On the right side of the camera's yoke a lead comes out of the cheek, bends over and goes back in through the hollow tilt pivot. Cover that loop.

All positions are from the tilt axis, on the cheek's flat outer face. The cheek's end is round, 21 mm in diameter. The pivot's head is 9.6 mm in diameter and stands 1.2 mm proud; its bore is 4.5 mm. The lead, 1.2 mm thick, comes out of a 3.8 mm hole 7.5 mm below the axis and rises 5 mm off the face before it turns back. It twists as the camera tilts and must not be pinched. Pilot holes for 2.2 × 6.5 mm tapping screws lie 7.7 mm to either side of the axis. Branches and door frames brush past. One per robot, 150 a year.

A lead that moves needs a roomy pocket and nothing to pinch it. Powder-printed PA12 gives that without a mould.

The cap is a round button, 23 mm across and 9 mm high, so it stands 1 mm beyond the cheek's round end. A 2 mm chamfer on its outer edge lets branches slide off. Underneath, a recess 10 mm wide and 1.4 mm deep clears the pivot's head. A slot 5 mm wide and 7 mm deep runs from the pivot's bore down over the lead's hole. The loop needs 5 mm plus half its own thickness, so it moves freely under a 2 mm roof.

The screws are only 6.5 mm long, so their heads sit 7 mm down in 4.6 mm recesses, on a floor 2 mm thick. That leaves 4.5 mm of thread in the cheek.

The model, in CadQuery:

```python
"""Cheek cap. The origin is on the tilt axis, on the cheek's outer face; z points away from the cheek, and +y points down."""

import cadquery as cq

TILT_Z = 39
CHEEK_CAP_SCREWS = [(s * 7.7, TILT_Z) for s in (-1, 1)]

slot = cq.Workplane("XY").center(0, 3.5).slot2D(7 + 5, 5, 90).extrude(7)

cap = (
    cq.Workplane("XY")
    .circle(23 / 2)
    .extrude(9)
    .faces(">Z")
    .edges()
    .chamfer(2)
    .cut(cq.Workplane("XY").circle(10 / 2).extrude(1.4))
    .cut(slot)
    .faces(">Z")
    .workplane(origin=(0, 0, 9))
    .pushPoints([(x, 0) for x, _ in CHEEK_CAP_SCREWS])
    .cboreHole(2.4, 4.6, 7)
)

result = cap
```
